A plug-in card is fastened to a server's M3 x 0.5 standoff by this part, which stays on the card and springs clear when undone. Heights are from the top of the 1.57 mm board, with the part raised; the standoff's top is level with the board's underside. The part passes through a steel bush of 4 mm bore with 0.3 mm of float. It travels 4 mm down until it stops on the bush's rim, 5.2 mm inside and 7.3 mm outside diameter, 6 mm up. A spring of 4.1 mm inside and 4.9 mm outside diameter pushes it up. A plastic finger cap, 12 mm high at its top, will be moulded onto it. Clamp load reaches 500 N, and some users will take a screwdriver to it. Yearly need: 50,000.

At this volume a headed part with a rolled thread is cheapest, so it is C10C steel, cold-headed, knurled, thread-rolled and nickel-plated.

Raised, the tip is at −1.4 mm, just inside the board, so the card slides freely over the standoff. Pressed down 4 mm, about 2.7 mm of full thread, five turns, enters the standoff. A 0.9 mm point tapering to 1.6 mm finds the hole despite the float. The M3 thread's 5 mm² carries 500 N at 100 MPa.

The collar under the head is 6.6 mm across. It covers the rim by 0.7 mm a side when centred and still by 0.4 mm at full float, so steel meets steel. Above it the head narrows to 5.8 mm. That step gives the moulded cap a shoulder to push the screw down by, and to hold it against the spring. It gives no grip for turning: on a smooth, round collar and head the cap could slip round. So the collar's edge has a rolled diamond knurl of 0.5 mm pitch, a row of 42 hollows 0.2 mm deep, 6.6 mm across its crests. Reaching 500 N takes about 0.3 N·m, or 91 N at the collar's edge; the plastic in the hollows, 6.3 mm² in all, carries that at 14 MPa, which a nylon cap stands. The knurl takes the upper 0.8 mm of the collar. The lowest 0.3 mm stays plain for the cap's mould to close on, so that no plastic runs under the collar, where steel meets steel. A cross recess 1.6 mm deep takes the screwdriver.

The part in CadQuery (millimetres):

```python
"""Thumbscrew."""

import cadquery as cq

TRAVEL = 4
CAP_Z = 4.9
CAP_TOP = 12
TAIL_L = 1.4
FLANGE_T = 0.5
LIP_T = 0.6
FERRULE_H = CAP_Z + LIP_T + FLANGE_T
HEAD_Z, HEAD_D, CROWN = FERRULE_H + TRAVEL, 5.8, 0.25
COLLAR_D, COLLAR_T, SHANK_D, THREAD_D, THREAD_PITCH, THREAD_L = 6.6, 1.1, 2.68, 3, 0.5, 5.5
POINT_D, POINT_L = 1.6, 0.9
TIP_Z = -TAIL_L
CROSS_L, CROSS_W, CROSS_DEPTH = 3.6, 0.9, 1.6  # straight-walled recess
KNURLS, KNURL_DEPTH, KNURL_SLANT = 42, 0.2, 30  # diamond hollows round the collar's edge
KNURL_W, LAND_T = (0.06, 0.36), 0.3  # groove width at floor and mouth; the cap's mould closes on the plain land below


def revolved(profile):
    return cq.Workplane("XZ").polyline(profile).close().revolve(360, (0, 0), (0, 1))


def cross_recess():
    return (
        cq.Sketch()
        .rect(CROSS_L, CROSS_W)
        .rect(CROSS_W, CROSS_L)
        .rect(2 * CROSS_W, 2 * CROSS_W, angle=45)
        .clean()
    )


def thumbscrew_point():
    return [(0, TIP_Z), (POINT_D / 2, TIP_Z), (SHANK_D / 2, TIP_Z + POINT_L)]


def thumbscrew_head():
    collar = HEAD_Z + COLLAR_T
    return [(SHANK_D / 2, HEAD_Z - 0.2), (SHANK_D / 2 + 0.2, HEAD_Z), (COLLAR_D / 2, HEAD_Z), (COLLAR_D / 2, collar), (HEAD_D / 2, collar),
            (HEAD_D / 2, CAP_TOP), (CROSS_L / 2, CAP_TOP + CROWN), (0, CAP_TOP + CROWN)]


def knurl_hollow():
    """The diamond where two slanting grooves would cross."""
    r, (floor, mouth) = COLLAR_D / 2, KNURL_W
    outside = mouth - floor / 2
    groove = (
        cq.Workplane("XY", origin=(0, 0, -1))
        .polyline([(r - KNURL_DEPTH, -floor / 2), (r + KNURL_DEPTH, -outside), (r + KNURL_DEPTH, outside), (r - KNURL_DEPTH, floor / 2)])
        .close()
        .extrude(2)
    )
    left, right = [groove.rotate((0, 0, 0), (1, 0, 0), s * KNURL_SLANT) for s in (-1, 1)]
    return left.intersect(right).translate((0, 0, HEAD_Z + (LAND_T + COLLAR_T) / 2))


end = TIP_Z + THREAD_L
screw = revolved([*thumbscrew_point(), (THREAD_D / 2, TIP_Z + POINT_L + THREAD_PITCH / 2), (THREAD_D / 2, end), (SHANK_D / 2, end), *thumbscrew_head()])
hollow = knurl_hollow()
for k in range(KNURLS):
    screw = screw.cut(hollow.rotate((0, 0, 0), (0, 0, 1), (k + 0.5) * 360 / KNURLS))
recess = (
    cq.Workplane("XY")
    .workplane(offset=CAP_TOP + CROWN)
    .placeSketch(cross_recess())
    .extrude(-CROSS_DEPTH)
)

result = screw.cut(recess)
```
